- Connects one electrode of a spark gap to a circuit board; it carries pulses of some tens of amperes.
- Datum: the axis of the M4 electrode screw that passes through it.
- A 7 mm nut on that screw clamps it with 375 to 625 N against the flat end of a plastic block.
- The block ends 15 mm below the axis, where it stands on a 1.6 mm board.
- The board has a slot for it, 7 mm wide and 1 mm across. The slot starts 0.25 mm inside the block's end face and finishes 0.75 mm outside it.
- It is soldered under the board, where 5 mm is free.
- Before soldering it should bear 10 N at the solder point, downward and sideways along the block's end face. Outward, away from the block, it may bend, as solder tags do.
- 200,000 a year.

A flat strip does the whole job, with no bend between nut and board. Brass C260 solders well and blanks cleanly in a progressive die.

The strip is 6.5 x 0.5 mm, which leaves 0.5 mm of total play in the slot, both along and across. Its 4.3 mm hole clears the screw and keeps 1.1 mm of metal on each side. At 24.5 mm long, it ends 4.2 mm under the board. The 2.8 mm eye, 17 mm from the screw, crosses the board's underside, so solder can run through it.

Sideways, 10 N turns it with 170 N mm. Friction on its two faces holds about 375 x 0.15 x 2.8 x 2 = 315 N mm. Outward it bears less: it bends at about 7 N, because the free length from the nut's edge is 13.5 mm. The brief allows that. Strip of 0.6 mm would bear 7 x (0.6 / 0.5)² = 10 N there and still leave 0.4 mm of play across the slot, but it isn't needed. Once fitted, the slot supports it.

CAD program (FreeCAD, mm):

```python
"""Terminal tab. Flat strip with its screw hole at the origin and its solder eye toward -y."""

import FreeCAD as App
import Part
from FreeCAD import Vector

TAB_L = 24.5
TAB_W = 6.5
TAB_T = 0.5
TAB_SPAN = 17  # from screw hole to solder eye
TAB_HOLE_D = 4.3  # ISO 273 fine clearance for M4
EYE_D = 2.8

r = TAB_W / 2
y_top = -TAB_SPAN / 2 + TAB_L / 2
y_bottom = -TAB_SPAN / 2 - TAB_L / 2

outline = Part.Wire([
    Part.LineSegment(Vector(r, y_bottom + r, 0), Vector(r, y_top - r, 0)).toShape(),
    Part.Arc(Vector(r, y_top - r, 0), Vector(0, y_top, 0), Vector(-r, y_top - r, 0)).toShape(),
    Part.LineSegment(Vector(-r, y_top - r, 0), Vector(-r, y_bottom + r, 0)).toShape(),
    Part.Arc(Vector(-r, y_bottom + r, 0), Vector(0, y_bottom, 0), Vector(r, y_bottom + r, 0)).toShape(),
])
tab = Part.Face(outline).extrude(Vector(0, 0, TAB_T))

hole = Part.makeCylinder(TAB_HOLE_D / 2, TAB_T + 2, Vector(0, 0, -1))
eye = Part.makeCylinder(EYE_D / 2, TAB_T + 2, Vector(0, -TAB_SPAN, -1))
tab = tab.cut(hole).cut(eye)

result = tab
Part.show(result)
```
